Four separate arms of a quadcopter meet at its centre, under the deck. This piece closes the joint from below and clamps all four against the deck.

From the frame's centre, x across and y to the tail, M3 cap screws with 5.5 mm heads enter from below at (±27.4, ±21.4) and (±5.5, ±5.25) mm. The inner ones are 10 mm long. Their threads begin 5.4 mm above this piece's upper face and need at least 2.2 mm of engagement.

Hex keys and M3 screws must also pass at the corners of 20 and 30.5 mm squares about the centre.

In a hard landing an arm's root presses down with 533 N beside its inner screw. The underside lands on grit and wet grass. Mass counts. The yearly need is 500.

The inner screws limit the thickness: 10 − 5.4 − 2.2 leaves 2.4 mm at most. A 2 mm carbon laminate gives 2.6 mm of thread, about five turns, and resists damp.

The root's 533 N comes down beside the inner screw, so it passes almost straight into that screw's head and bends the sheet little.

The outline is an X that follows the arms. It is rounded at 7 mm about each outer screw, so a 5.5 mm head has 4.25 mm of sheet around it, and it is cut back between the arms to save mass. Overall it measures about 69 × 57 mm.

Eight holes of 3.2 mm take the screws, with 3.8 mm lead-ins on the underside where they enter. Eight plain 3.6 mm holes on the two squares pass keys and M3 screws.

Routing cuts all sixteen holes and the outline from sheet in one setting, underside up.

The part in FreeCAD (millimetres):

```python
"""Brace."""

import math
import FreeCAD as App
import Part
from FreeCAD import Vector


def polar(radius, angle):
    return radius * math.cos(math.radians(angle)), radius * math.sin(math.radians(angle))


def lobe(centre, radius, first, last):
    """The corner that is rounded about centre, between edges that face the angles first and last."""
    x, y = polar(radius / math.cos(math.radians(last - first) / 2), (first + last) / 2)
    return centre[0] + x, centre[1] + y, radius


BRACE_T = 2
M3_HOLE = 3.2
HOLE_MOUTH = 3.8
ARM_ANGLE = 38
OUTER_SCREW, INNER_SCREW = polar(34.8, ARM_ANGLE), (5.5, 5.25)
BOARD_SQUARES = (30.5, 20)  # the two standard M3 flight-stack squares; the posts stand on the smaller, a larger stack's own screws pass the whole clamp
KEY_HOLE = 3.6  # a hex key reaches the board posts through brace and arms
BRACE = [(16.1, 0, 10), lobe(OUTER_SCREW, 7, -45, 113), (0, 17.3, 21)]


def pair(x, y):
    return [(x, y), (-x, y)]


def four(x, y):
    return pair(x, y) + pair(x, -y)


def squares(sides):
    return [place for side in sides for place in four(side / 2, side / 2)]


ARM_SCREWS = four(*OUTER_SCREW) + four(*INNER_SCREW)


def both_sides(half):
    """A closed outline from its half on +x."""
    return half + [(-x, y, r) for x, y, r in reversed(half) if x]


def both_edges(half):
    """A closed outline from its half on +y."""
    return half + [(x, -y, r) for x, y, r in reversed(half) if y]


def outline(corners):
    """A face of straight edges, each corner rounded by its radius."""
    points, arcs = [Vector(x, y, 0) for x, y, _ in corners], []
    for k, (point, (_, _, radius)) in enumerate(zip(points, corners)):
        before = (point - points[k - 1]).normalize()
        after = (points[(k + 1) % len(points)] - point).normalize()
        half_turn = before.getAngle(after) / 2
        setback = radius * math.tan(half_turn)
        inward = (after - before).normalize()
        middle = point + inward * (radius / math.cos(half_turn) - radius)
        arcs.append((point - before * setback, middle, point + after * setback))
    edges = []
    for k, (start, middle, end) in enumerate(arcs):
        edges.append(Part.LineSegment(arcs[k - 1][2], start).toShape())
        edges.append(Part.Arc(start, middle, end).toShape())
    return Part.Face(Part.Wire(edges))


brace = outline(both_edges(both_sides(BRACE))).extrude(Vector(0, 0, BRACE_T))

holes = []
for x, y in ARM_SCREWS:
    holes.append(Part.makeCylinder(M3_HOLE / 2, BRACE_T + 2, Vector(x, y, -1)))
for x, y in squares(BOARD_SQUARES):
    holes.append(Part.makeCylinder(KEY_HOLE / 2, BRACE_T + 2, Vector(x, y, -1)))
brace = brace.cut(holes)

# 90 degree countersinks, open underneath
sink = (HOLE_MOUTH - M3_HOLE) / 2
brace = brace.cut([Part.makeCone(HOLE_MOUTH / 2, M3_HOLE / 2, sink, Vector(x, y, 0)) for x, y in ARM_SCREWS])

result = brace
Part.show(result)
```
